Twelve stacks of this sheet, each 65.8 mm long, form the stator of a 5,000 rpm servo motor. Each tooth is wound by itself, and then the twelve slide together lengthwise into a ring that must hold before the housing goes on. The ring has a 32.5 mm bore and sits in a 60 mm aluminium housing with 0.1 mm of interference. Each tooth carries about 0.41 mWb at 417 Hz. A 3 mm dowel in the housing reaches in to radius 28.9 behind one tooth and stops the ring turning under 5.4 N m. Insulating end caps locate by a 1.3 mm square peg at radius 26.8 on the tooth's centreline. The need is 22.56 million sheets a year.

At 417 Hz eddy losses matter, so I use 0.35 mm M270-35A, blanked from strip that already carries bonding varnish.

The tooth is 4.8 mm wide, which gives 0.41 mWb/(4.8 × 65.8 mm²) = 1.3 T. Its flux splits both ways into the yoke, which is therefore 2.4 mm deep at the joints. The shoe is 7 mm wide and leaves an opening of about 1.5 mm to its neighbour.

One joint face has a dovetail tongue with a 0.8 mm neck and 15 degree flanks. The other has the matching groove with 0.02 mm of play. The stacks slide together lengthwise and cannot pull apart sideways.

Every back has a notch 3.1 mm wide for the dowel, although only one tooth uses it, so a single die makes all twelve. A 1.4 mm square hole takes the cap's peg. It narrows the tooth to 3.4 mm for its last 0.6 mm, where the flux density rises to about 1.8 T.

The part in build123d (millimetres):

```python
"""Stator lamination. One tooth with its piece of yoke; a dovetail locks it to its neighbour, and the notch in its back takes the dowel."""

import math
from build123d import *

LEAD_IN = 0.5
DOWEL_D = 3
DOWEL_L = 6
TEETH = 12
SHEET = 0.35
STATOR_D, STATOR_BORE, SHRINK_FIT = 60, 32.5, 0.1  # 0.04 of the fit is left at 110 C
TOOTH_W = 4.8
SHOE_W = 7
SHOE_AT = 17.65
YOKE_AT = 26.7
TONGUE_AT, TONGUE_NECK, TONGUE_L, TONGUE_FLARE, TONGUE_PLAY = 28.85, 0.8, 0.8, 15, 0.02
BACK_NOTCH_W, BACK_NOTCH_AT = DOWEL_D + 0.1, 28.75
PEG_AT = 26.8
PEG_HOLE = 1.4


def slope(degrees):
    return math.tan(math.radians(degrees))


def polar(radius, degrees):
    return radius * math.cos(math.radians(degrees)), radius * math.sin(math.radians(degrees))


def outline(points):
    with BuildSketch() as sketch:
        with BuildLine():
            Polyline(*points, close=True)
        make_face()
    return sketch.sketch


def sector(inner, outer, start, end):
    with BuildSketch() as sketch:
        Circle(outer)
        Circle(inner, mode=Mode.SUBTRACT)
        add(outline([(0, 0), *(polar(2 * outer, a) for a in (start, (start + end) / 2, end))]), mode=Mode.INTERSECT)
    return sketch.sketch


def dovetail(angle, play=0):
    """The tongue on a tooth's joint face at that angle; with play, the groove that takes it."""
    half = [(TONGUE_NECK / 2 + play + y * slope(TONGUE_FLARE), y) for y in (-LEAD_IN, TONGUE_L + play)]
    return outline([Vector(TONGUE_AT + side * x, y).rotate(Axis.Z, angle) for side in (1, -1) for x, y in half[::side]])


half = 180 / TEETH
with BuildPart() as part:
    with BuildSketch():
        add(sector(STATOR_BORE / 2, (STATOR_D + SHRINK_FIT) / 2, -half, half))
        for side in (-1, 1):
            slot = [(0, SHOE_W / 2), (SHOE_AT, SHOE_W / 2), (SHOE_AT, TOOTH_W / 2), (YOKE_AT, TOOTH_W / 2), (YOKE_AT, STATOR_D), (0, STATOR_D)]
            add(outline([(x, side * y) for x, y in slot]), mode=Mode.SUBTRACT)
        add(dovetail(half))
        add(dovetail(-half, TONGUE_PLAY), mode=Mode.SUBTRACT)
        with Locations((BACK_NOTCH_AT, 0)):
            Rectangle(DOWEL_L, BACK_NOTCH_W, align=(Align.MIN, Align.CENTER), mode=Mode.SUBTRACT)
        with Locations((PEG_AT, 0)):
            Rectangle(PEG_HOLE, PEG_HOLE, mode=Mode.SUBTRACT)
    extrude(amount=SHEET)

result = part.part
```
